Here is the holder for a servo motor's speed-sensing core. It must turn by hand in its seat for timing, then be clamped. Datum: the seat's face, counting rearward.

The seat is 89 mm across and 2 deep. Three clamps, 11 mm across on a 97 circle, press on the holder at 3. The core, steel, 72.14 across and 12 long, belongs from 7.5 to 19.5 and must stay tight at 113 °C; a 3 mm key stands out of its rim to radius 37.5, at the top. Its coil heads, 68.4 across, fill 0.9 to 26.1. Four thin leads leave sideways at 23.2, to the right seen from the front, through a 5 mm bush. A shield plate and a circuit board, 85 across, lie on the end at 27.5, held by three M3 screws on a 78.5 circle at 30, 150 and 270°.

We need 5,000 a year.

The holder is a flanged ring, turned from 6061-T6 tube. The core is shrunk in with 0.14 mm. Aluminium outgrows steel by 11.4 µm/m per kelvin, so that grip lasts 0.14 / (72 x 0.0000114) = 171 K above room temperature. A 70 mm bore in front leaves a 1 mm shoulder to stop the core.

The shrunk-in core pushes the ring outward, by an estimated 0.07 mm at the flange. I turn the flange to 88.90 for the 89 mm seat, so it still turns by hand once the core is in.

The body is 85 mm across and clears the clamps by 0.5 mm. Its wall is 6.5 mm, with the M3 threads in the middle. The keyway is broached right through, 0.2 mm deeper than the key, and sets the core's angle. The side hole for the leads lies behind the core, beside the coil heads.

The model, in CadQuery:

```python
"""Tacho carrier.

z = 0 is the seat's face and z runs forward, so places behind it are negative; y is up, and angles run from +x toward the top.
Names that end in _x are places along the shaft from the motor's flange face, also negative rearward."""

from math import radians, tan
import cadquery as cq

lead_in = 0.5
play = 0.03  # comes off a spigot that slides into its bore
tap_drill = {2.5: 2.05, 3: 2.5, 4: 3.3, 5: 4.2, 6: 5, 8: 6.8}
pitch = {2.5: 0.45, 3: 0.5, 4: 0.7, 5: 0.8, 6: 1, 8: 1.25}
seat_x = -214.5
tacho_x = -222
tacho = dict(d=72, notch_w=3, notch_r=34.5)
tacho_key_w = tacho["notch_w"]
carrier_keyway_w, carrier_keyway_to = tacho_key_w + 0.04, tacho["notch_r"] + tacho_key_w + 0.2  # D10
carrier_flange_d, carrier_flange_t, carrier_d, carrier_bore, carrier_end_x = 89, 3, 85, 70, -242
carrier_l = seat_x - carrier_end_x
carrier_swell = 0.07  # the shrunk-in core widens the flange, which is turned so much smaller and still turns in its seat for timing
board_circle, board_screw_angle, board_thread_l = 78.5, 30, 8
tacho_lead_x = -237.7
tacho_lead_hole = 5


def drilled_for(d, thread_l):
    """How deep the drill goes for a blind thread."""
    return round(thread_l + 1.6 * pitch[d], 1)


def tapped_hole(d, thread_l):
    """A blind tapped hole from z = 0 down, with the drill's point."""
    r, drill_l = tap_drill[d] / 2, drilled_for(d, thread_l)
    return (
        cq.Workplane("XZ")
        .polyline([(0, 0), (d / 2, 0), (d / 2, -thread_l), (r, -thread_l), (r, -drill_l), (0, -drill_l - r * tan(radians(20)))])
        .close()
        .revolve(360, (0, 0), (0, 1))
    )


flange, wall, seat, shoulder = (carrier_flange_d - play - carrier_swell) / 2, carrier_d / 2, tacho["d"] / 2, tacho_x - seat_x
carrier = (
    cq.Workplane("XZ")
    .polyline([(carrier_bore / 2, 0), (flange - lead_in, 0), (flange, -lead_in), (flange, -carrier_flange_t), (wall, -carrier_flange_t), (wall, -carrier_l), (seat + lead_in, -carrier_l),
               (seat, lead_in - carrier_l), (seat, shoulder), (carrier_bore / 2, shoulder)])
    .close()
    .revolve(360, (0, 0), (0, 1))
)

board_hole = tapped_hole(3, board_thread_l).rotate((0, 0, 0), (1, 0, 0), 180).val()
board_holes = (
    cq.Workplane("XY", origin=(0, 0, -carrier_l))
    .polarArray(board_circle / 2, board_screw_angle, 360, 3)
    .eachpoint(lambda loc: board_hole.moved(loc), useLocalCoordinates=True)
)
carrier = carrier.cut(board_holes)

lead_hole = (
    cq.Workplane("YZ")
    .center(0, tacho_lead_x - seat_x)
    .circle(tacho_lead_hole / 2)
    .extrude(carrier_d)
)
carrier = carrier.cut(lead_hole)

keyway = (
    cq.Workplane("XY", origin=(0, 0, -carrier_l))
    .box(carrier_keyway_w, carrier_keyway_to, carrier_l, centered=(True, False, False))
)
carrier = carrier.cut(keyway)

result = carrier
```
